Hold a 17 kg battery pack down in a driverless carrier, and keep it from sliding sideways.

- The pack is 300 mm wide across the vehicle and 180 mm high. Take the middle of its underside as datum.
- At that level, on each side, is a thin steel floor over M5 threads; all four lie on 352 mm across and 36 mm along.
- A foam pad, 12 mm thick, goes between this part and the pack's top. It should be squeezed by 4 mm.
- On top of the pack, lifting handles begin 48 mm ahead of and behind the middle, and a power plug begins 36 mm behind it. All must stay within reach.
- The vehicle may push the pack sideways at 1.3 m/s², which is 22 N.
- Frame walls stand 200 mm from the middle.
- It comes off whenever the battery is changed.

The yearly need is 200.

A top hat does both jobs: its crown presses on the foam and its legs stand beside the pack. It is one strip of 2 mm DC01, cut by laser, folded four times and powder coated.

Inside it is 188 mm high: 180 for the pack and 8 for the squeezed foam. The legs are 303 mm apart, so the pack has 1.5 mm free on each side.

The width is 60 mm. That ends 6 mm short of the plug and 18 mm short of the handles, so both can be used with the strap in place.

If one leg takes the whole 22 N at half the pack's height, it bends with 2 N m. On 60 x 2 mm that is 50 MPa. A 1 mm strip would see 198 MPa, above the 140 MPa that can be counted on in DC01.

Each foot is 38 mm long with two 6.6 mm holes, wide enough for M5 screws to find their threads.

The model, in OpenSCAD:

```openscad
// Battery strap.

$fn = 96;

SKIN = 2;  // thickness of the sheet, and its inner bend radius
BATTERY = [300, 190, 180];
STRAP_W = 60;
STRAP_FOOT = 38;
STRAP_SCREWS = [352, 36];
FOAM = 12;
SQUEEZE = 4;
STRAP_SPAN = BATTERY[0] + 3;
CLEAR_M6 = 6.6;  // clearance hole
SIDES = [1, -1];
eps = 0.01;

// The four corners of a pattern of holes.
module grid(size) {
    for (j = [-1, 1], i = SIDES)
        translate([i * size[0] / 2, j * size[1] / 2]) children();
}

STRAP_H = BATTERY[2] + FOAM - SQUEEZE;

// All that lies under the strap: the space inside it and the ground, with rounded corners.
module underside(span, high, length, thickness) {
    ground = 10 * thickness;
    offset(r = thickness) offset(delta = -thickness)
        offset(r = -2 * thickness) offset(delta = 2 * thickness)
            union() {
                translate([-span / 2, -ground]) square([span, high + ground]);
                translate([-length / 2 - ground, -ground]) square([length + 2 * ground, ground]);
            }
}

// A top-hat strap, span by high inside.
module hat(span, high, length, width, thickness) {
    rotate([90, 0, 0])
        linear_extrude(width, center = true)
            intersection() {
                difference() {
                    offset(delta = thickness) underside(span, high, length, thickness);
                    underside(span, high, length, thickness);
                }
                // trims the feet to length
                translate([-length / 2, -thickness]) square([length, high + 3 * thickness]);
            }
}

difference() {
    hat(STRAP_SPAN, STRAP_H, STRAP_SPAN + 2 * STRAP_FOOT, STRAP_W, SKIN);
    grid(STRAP_SCREWS)
        translate([0, 0, -eps]) cylinder(h = SKIN + 2 * eps, d = CLEAR_M6);
}
```
